Design the cover for a service opening in the flat rear wall of a rover's electronics bay. The opening is 124 × 84 mm with 10 mm corners. A foam gasket lies in an 8 mm wide rebate round it, stands 1 mm proud, and pushes back with about 90 N in all when the cover is drawn flat onto the wall. The wall has two M4 threads, 77 mm to either side of the opening's centre at mid-height. The crew opens it in the field with gloves on, in grit and dripping water. Three covers are made a year.

With only two fixing points 154 mm apart, the cover's stiffness decides whether the gasket seals in the middle.

I take 8 mm ASA sheet. With the 90 N spread over the span, a plate 110 mm high bows by about 0.5 mm, which leaves half of the gasket's 1 mm squeeze. At 4 mm it would be an eighth as stiff and leave the gasket hardly squeezed in the middle.

The outline is 170 × 110 mm with 10 mm corners. The rebate measures 140 × 100 mm outside, so the cover bears on solid wall all round: 5 mm above and below, 15 mm at the ends, where the screws are. Two 4.5 mm holes pass M4 thumb screws, which need no tool.

The inner face stays flat, because the rebate is in the wall. The router cuts the piece from one side.

The model, in build123d:

```python
"""Hatch."""

from build123d import *

CUT = Mode.SUBTRACT
PLATE = 8  # thickness of the white ASA sheet
CLEAR = {3: 3.4, 4: 4.5, 5: 5.5, 6: 6.6}
HATCH = (170, 110)
HATCH_SCREW_X = 77
OPENING_R = 10
HATCH_SCREWS = [(side * HATCH_SCREW_X, 0) for side in (-1, 1)]

with BuildPart() as hatch:
    with BuildSketch():
        RectangleRounded(*HATCH, OPENING_R)
        with Locations(*HATCH_SCREWS):
            Circle(CLEAR[4] / 2, mode=CUT)
    extrude(amount=PLATE)

result = hatch.part
```
